- Rotating shell of a drone's outrunner motor. It joins magnet ring, shaft and propeller, and should help to cool the motor.
- Heights are from the motor's mounting face, on the shaft axis.
- Magnet ring: 111 mm outside, from 15 to 43 mm, glued in. The air gap to the stator is only 0.7 mm.
- Shaft: 15 mm, with a press seat of 15.05 mm, pressed in from above; its 20 mm head rests on the top face at 58 mm.
- Upper bearing: inner ring 20.4 mm across, top at 44 mm; the outer ring must not be touched.
- Windings reach 46.5 mm high within a 96 mm circle. The fixed hub's rim below is 7 mm high.
- Propeller plate: seats at 58 mm, four M5 screws on 26 × 22 mm. The heads of its blade bolts hang down to 54 mm, between 34 and 50 mm from the axis.
- Duty: 2,200 rpm, 17 N m, 290 N of lift.
- Room: 85 mm round the axis.
- 80,000 a year, outdoors in spray.

With a 0.7 mm air gap, the magnet ring has to run true to the shaft. So I die-cast the shell in A380 for its thin walls and vanes, then bore the ring's seat and the shaft's seat in one chucking.

The skirt is 2.5 to 3 mm thick round the ring. The roof clears the windings by about 3 mm and rises to a pedestal at 58 mm, turned flat for the propeller plate. Torque goes through the four M5 screws: 17 N m at a 17 mm radius is 250 N each. Lift pushes the pedestal up against the shaft's head, so the press fit doesn't carry it. The boss below is about 20 mm across and rests only on the bearing's inner ring.

The boss's thin wall sets the press fit. With a bore of 15.00 mm, 0.05 mm of interference would put about 200 MPa of hoop tension into it, while A380 yields at about 160 MPa. So the bore is 15.03 mm, which leaves 0.02 mm of interference and about 80 MPa.

For cooling, eight tapered holes, 8.3 mm at their narrowest, open the roof, and the rim overhangs the skirt to 136 mm. Under it, 24 vanes throw air outward. They are part of the casting and need no fan of their own. The skirt is closed, so they cool it and the magnets from outside; they draw no air through the roof's holes or past the windings.

The model, in build123d:

```python
"""Bell."""

from math import cos, radians, sin
from build123d import *

CORE_DRAFT = 2
WALL = 2.5
STATOR_Z = 15
STATOR_H = 28
HUB_H = 44
SHAFT_D = 15
BELL_D, BELL_BORE, BELL_Z, BELL_TOP, FAN_D, FAN_VANES, PEDESTAL = 116, 111, 13, 52, 136, 24, 58
CLAMP_SCREWS = [(x, y) for x in (-13, 13) for y in (-11, 11)]
ADD = Mode.ADD
CUT = Mode.SUBTRACT


def sind(angle):
    return sin(radians(angle))


def cosd(angle):
    return cos(radians(angle))


def around(radius, count, start=0):
    return [(radius * cosd(start + 360 * k / count), radius * sind(start + 360 * k / count)) for k in range(count)]


def disc(d, at=((0, 0),)):
    with BuildSketch() as sketch:
        with Locations(*at):
            Circle(d / 2)
    return sketch.sketch


def spokes(r0, r1, width, count, start=0):
    with BuildSketch() as sketch:
        with PolarLocations((r0 + r1) / 2, count, start):
            Rectangle(r1 - r0, width)
    return sketch.sketch


def outline(points):
    """A polygon; a third number rounds that corner."""
    if sum(a[0] * b[1] - a[1] * b[0] for a, b in zip(points, [*points[1:], points[0]])) < 0:
        points = points[::-1]
    with BuildSketch() as sketch:
        Polygon(*[p[:2] for p in points], align=None)
        for x, y, r in (p for p in points if len(p) == 3):
            fillet(sketch.vertices().sort_by_distance((x, y, 0))[0], r)
    return sketch.sketch


def pad(sketch, start, end, draft=0, on=Plane.XY, mode=ADD):
    """Extrudes a sketch from start to end; with draft it narrows on the way."""
    base = Plane(on.offset(start).origin, on.x_dir, on.z_dir * (end - start))
    prisms = [Solid.extrude(face.moved(on.offset(start).location), on.z_dir * (end - start)) for face in sketch.faces()]
    if draft:
        prisms = [prism.draft(prism.faces().filter_by(base, reverse=True), base, draft) for prism in prisms]
    add(prisms, mode=mode)


def pocket(sketch, start, end, draft=0, on=Plane.XY):
    pad(sketch, start, end, draft, on, CUT)


def turned(profile, on=Plane.XY, mode=ADD):
    """Revolves (radius, height) corners about the plane's normal."""
    revolve(outline(profile).moved(on.location * Plane.XZ.location).faces(), Axis(on.origin, on.z_dir), mode=mode)


def bell_casting():
    roof, bore, skirt = BELL_TOP - WALL, BELL_BORE / 2, BELL_D / 2
    shoulder = STATOR_Z + STATOR_H
    with BuildPart() as part:
        turned([(7.1, PEDESTAL + 0.4), (23, PEDESTAL + 0.4), (25, BELL_TOP + 1, 2), (FAN_D / 2 - 0.3, BELL_TOP - 0.5, 1), (FAN_D / 2, roof), (skirt + 0.6, roof), (skirt, BELL_Z), (bore - 0.3, BELL_Z),
                (bore - 1.1, shoulder - 0.4), (bore - 2, shoulder - 0.4), (bore - 2.3, roof, 1), (22.5, roof + 1, 1), (21, PEDESTAL - 3, 1), (11, PEDESTAL - 3, 1), (10, HUB_H - 0.4), (6.4, HUB_H - 0.4)])
        pad(spokes(skirt - 1, FAN_D / 2 - 0.5, 2, FAN_VANES), roof, roof - 8, CORE_DRAFT)
        pad(disc(11, CLAMP_SCREWS), PEDESTAL - 2, roof - 1.5, 3)
        pocket(disc(3.8, CLAMP_SCREWS), PEDESTAL + 0.4, roof - 1.5, CORE_DRAFT)
        pocket(disc(9, around(33, 8, 22.5)), BELL_TOP + 2, roof, 5)  # cooling air
    return part.part


with BuildPart() as part:
    add(bell_casting())
    bore, seat = BELL_BORE / 2, SHAFT_D / 2 + 0.015  # the shaft's press seat is 0.02 wider, which the thin boss can bear
    turned([(0, BELL_Z), (bore + 0.5, BELL_Z), (bore, BELL_Z + 0.5), (bore, STATOR_Z + STATOR_H), (12, STATOR_Z + STATOR_H), (12, HUB_H), (seat, HUB_H),
            (seat, PEDESTAL), (30, PEDESTAL), (30, PEDESTAL + 1), (0, PEDESTAL + 1)], mode=CUT)
    pocket(disc(5, CLAMP_SCREWS), PEDESTAL, HUB_H)

result = part.part
```
